The fixed foot of a robot arm, standing on a sloping steel plate and holding the first joint's drive. Heights are from its lower face, angles about its axis. 40 a year.

- Below: a 20 mm plate with four M10 screws from underneath on a 196 mm circle, at 45° and every 90°. Two 8 mm guide pins on the same circle, at 90° and 270°.
- The piece is lowered through a 220 mm opening.
- Drive: seats at height 104 with a 118 mm pilot and a 142 mm flange. Eight M5 screws on a 132 mm circle, 15° either side of 0, 90, 180 and 270°, reach 9 mm in; a 5 mm dowel at 180° reaches 8 mm. The drive hangs 70 mm below its seat, above a cable coil 110 mm across.
- The turning link begins at height 144.5. A lip seal of 152 mm outside diameter sits in the mouth.
- An O-ring seals on a 176 mm outside diameter at height 138.
- Load: 400 N m tilting, 320 N m twisting.

Most of this shape is a hollow drum, so cutting it from solid would turn most of the block into chips. At 40 a year a sand casting in A356, made upright round one core, needs only a cheap pattern. It is then turned all over.

The foot is 216 mm across, which passes the opening, and 16 mm thick. Its M10 threads run right through, and the screws engage 15 mm. Tilting adds at most about 1.3 kN to a screw.

The drum has a 6 mm wall. At 400 N m it sees about 3 MPa, so casting rather than strength sets it. The drive sits on a ring 16 mm thick, deep enough for its blind threads, and a cone under the ring leads into the wall. Above it the wall is 12 mm, between the 152 mm seal bore and the 176 mm O-ring face. The pin holes are 8.3 mm: the pins only guide, and friction under the screws carries the twist.

The model, in build123d:

```python
"""Arm base."""

import functools
import math
from types import SimpleNamespace
from build123d import *

PITCH = {3: 0.5, 4: 0.7, 5: 0.8, 6: 1, 8: 1.25, 10: 1.5, 12: 1.75}  # ISO metric coarse
CAP_HEAD = {3: 5.5, 4: 7, 5: 8.5, 6: 10, 8: 13, 10: 16, 12: 18}  # ISO 4762
PIN_FIT = 0.02
LEAD = 0.5  # lead-in chamfers
SEAM = 1  # running gap between two links
DOWN = (Align.CENTER, Align.CENTER, Align.MAX)
FLIP = Rot(180, 0, 0)


def half_section(points):
    """A turned outline of (diameter, z) corners; a third number chamfers that corner."""
    corners = [Vector(p[0] / 2, p[1]) for p in points]
    outline = []
    for k, (point, here) in enumerate(zip(points, corners)):
        beside = (corners[k - 1], corners[(k + 1) % len(corners)])
        outline += [here + (other - here).normalized() * point[2] for other in beside] if len(point) > 2 else [here]
    return Plane.XZ * Face(Wire.make_polygon(outline))


def polar(radius, angle, z=0):
    return Vector(radius * math.cos(math.radians(angle)), radius * math.sin(math.radians(angle)), z)


def steps(count, start=0):
    return [start + k * 360 / count for k in range(count)]


def on_circle(pcd, angles, z, under=False):
    """Places on a bolt circle, looking up, or down if under."""
    return [Pos(polar(pcd / 2, angle, z)) * (FLIP if under else Pos()) for angle in angles]


def drill(diameter, depth):
    Cylinder(diameter / 2, depth, align=DOWN, mode=Mode.SUBTRACT)


def tap(thread, depth):
    """A blind thread: the tap drill goes two pitches further."""
    drill(thread, depth)
    drill(round(thread - PITCH[thread], 1), depth + 2 * PITCH[thread])


SHIM = 0.2  # diamond-coated friction shim
WAVE_GAP = 1  # room of the wave washer over the front bearing
SNAP_GROOVE = 1.3
SNAP_LAND = 1.2
LID_T = 6.5
CLOSING = steps(4, 45)  # these screws close the drive itself; the others go on into this foot
MOUNTING = [angle for angle in steps(12, 15) if angle not in CLOSING]
LEAD_SLOT = (11, 5)
LEAD_R = 29


def joint(**sizes):
    """The sizes of one cartridge, with the levels and seats that follow from them."""
    j = type("Joint", (), sizes)
    j.z_gear = j.flange_t + j.sensor_t
    j.web_low, j.web_high = j.flange_t + j.recess, j.z_gear - j.recess
    j.z_spline = j.web_high + j.cup
    j.z_plate = j.web_high + SHIM + j.boss_t
    j.z_flange = j.z_spline + j.spline_w
    j.z_ledge = j.z_flange + j.plate_t + 1
    j.z_roller = j.z_ledge + j.ledge_t
    j.z_top = j.z_roller + j.roller_w
    j.z_out = j.z_top + j.clamp_t + 1
    j.z_head = j.z_gear + j.foot_t
    j.z_front = j.z_flange + 1.5  # the front ball bearing's lower side
    j.z_tube = j.z_front + j.ball_w + WAVE_GAP + 1  # the cable tube is bonded from here up
    j.z_snap = j.flange_t - SNAP_LAND - SNAP_GROOVE
    j.z_rear = j.z_snap - j.ball_w  # the rear ball bearing's lower side
    j.z_boss = j.z_rear - 1.5
    j.z_stack = j.z_boss - 1 - j.stack
    j.z_wall = j.z_boss + j.overhang
    j.z_brake = j.z_stack - j.overhang - 2 - j.brake_h
    j.z_lid = j.z_brake - LID_T
    j.z_ring = j.z_brake + j.brake_h  # motor encoder
    j.case_bore, j.case_d = j.spline_d + 6, j.spline_d + 12
    j.register = j.case_bore + 3
    j.flange_d = j.mount_pcd + CAP_HEAD[j.screw] + 1.5
    j.tube_case = j.motor_d + 6
    j.land, j.boss_bore = j.shaft_d + 2, j.shaft_d + 6
    j.hub_seat, j.journal, j.tail_seat = j.shaft_d - 0.4, j.shaft_d - 0.6, j.shaft_d - 2
    j.boss_case, j.relief = j.ball_d + 6, j.motor_d - 2 * (j.rim - 1)
    j.clamp_pcd = (j.roller_d + j.case_d) / 2
    j.lead_r = min(LEAD_R, j.brake_d / 2 + 2)
    j.torque_r = (j.tube_case + LEAD_SLOT[1] + 1) / 2
    j.pin_angle, *j.out_angles = steps(j.out_count, 180 / j.out_count)  # a dowel in the first place gives the axis its zero
    j.z_pin = j.z_out + j.out_web - 2 - j.out_pin[1]
    return j


LARGE = joint(
    name="Large", gear=32, gear_torque=137, spline_d=110, spline_w=14, spline_pcd=100, screw=5, spline_screw=20, teeth_d=81, cup=24, boss_d=52, boss_t=3, boss_pcd=42, boss_screw=(5, 16), boss_plate=12,
    roller_bore=70, roller_d=100, roller_w=13, roller_pitch=84, plate_t=8, ledge_t=3, clamp_t=4, skirt=4, clamp_count=16, clamp_screw=(4, 12),
    out_pcd=56, out_count=12, out_screw=(6, 25), out_pin=(6, 24), seat_pin=(5, 16), out_thread=12, out_web=10, spigot=40,
    flange_t=9, sensor_t=10, recess=2, spoke=16, foot_t=7, mount_pcd=132, mount_screws=(25, 35), pilot=118, mouth=152,
    shaft_d=25, shaft_bore=19, ball="6805", ball_d=37, ball_w=7, tube_d=17, tube_bore=14, tail="6803", tail_d=26,
    motor_d=85, stack=23, overhang=5.5, gap_d=63, rotor_bore=51, rim=2.2, motor_torque=2.4, brake_d=72, brake_h=15, brake_torque=2.5, wire=2.1,
    grams=dict(spline=460, flexspline=100, generator=330, outer=200, inner=150, stack=290, windings=170, rotor=190, brake=330, disc=25, hub=22))


def seat_holes(j, z):
    """The threads and the dowel hole of a cartridge's seat."""
    with Locations(on_circle(j.mount_pcd, MOUNTING, z)):
        tap(j.screw, j.mount_screws[1] - j.z_head + 1.5)
    with Locations(on_circle(j.mount_pcd, [0], z)):
        drill(j.seat_pin[0] + PIN_FIT, j.seat_pin[1] / 2 + 1)


LARGE_BELL = SimpleNamespace(drop=40, rim=158, height=20, screws=8, foot=174, band=15, screw_length=16)
BASE_SEAM = 144  # lower face to the middle of the gap under the turning link


def seat_length(j):
    return j.mount_screws[1] - j.z_head + 7


BASE_D, BASE_T, BASE_TOP, BASE_PCD, BASE_BOLTS, BASE_PINS, BASE_WALL = 216, 16, 176, 196, steps(4, 45), (90, 270), 6
BASE_SEAT = BASE_SEAM - LARGE_BELL.drop
BASE_RING, BASE_ROOM = BASE_SEAT - seat_length(LARGE), BASE_TOP - 2 * BASE_WALL


@functools.cache
def make_arm_base():
    top = BASE_SEAM - SEAM / 2
    with BuildPart() as base:
        revolve(half_section([(BASE_ROOM, 0, 1), (BASE_D, 0, 1), (BASE_D, BASE_T, 1), (BASE_TOP, BASE_T), (BASE_TOP, top, LEAD), (LARGE.mouth, top, LEAD), (LARGE.mouth, BASE_SEAT), (LARGE.pilot, BASE_SEAT, 1),
                              (LARGE.pilot, BASE_RING), (BASE_ROOM, BASE_RING - 8)]), Axis.Z)
        with Locations(on_circle(BASE_PCD, BASE_BOLTS, 0, under=True)):
            drill(10, BASE_T)
        with Locations(on_circle(BASE_PCD, BASE_PINS, 0, under=True)):
            drill(8.3, BASE_T)  # the pins guide the arm down; its screws hold it by friction
        with Locations(Rot(0, 0, 180)):
            seat_holes(LARGE, BASE_SEAT)
    return base.part


result = make_arm_base()
```
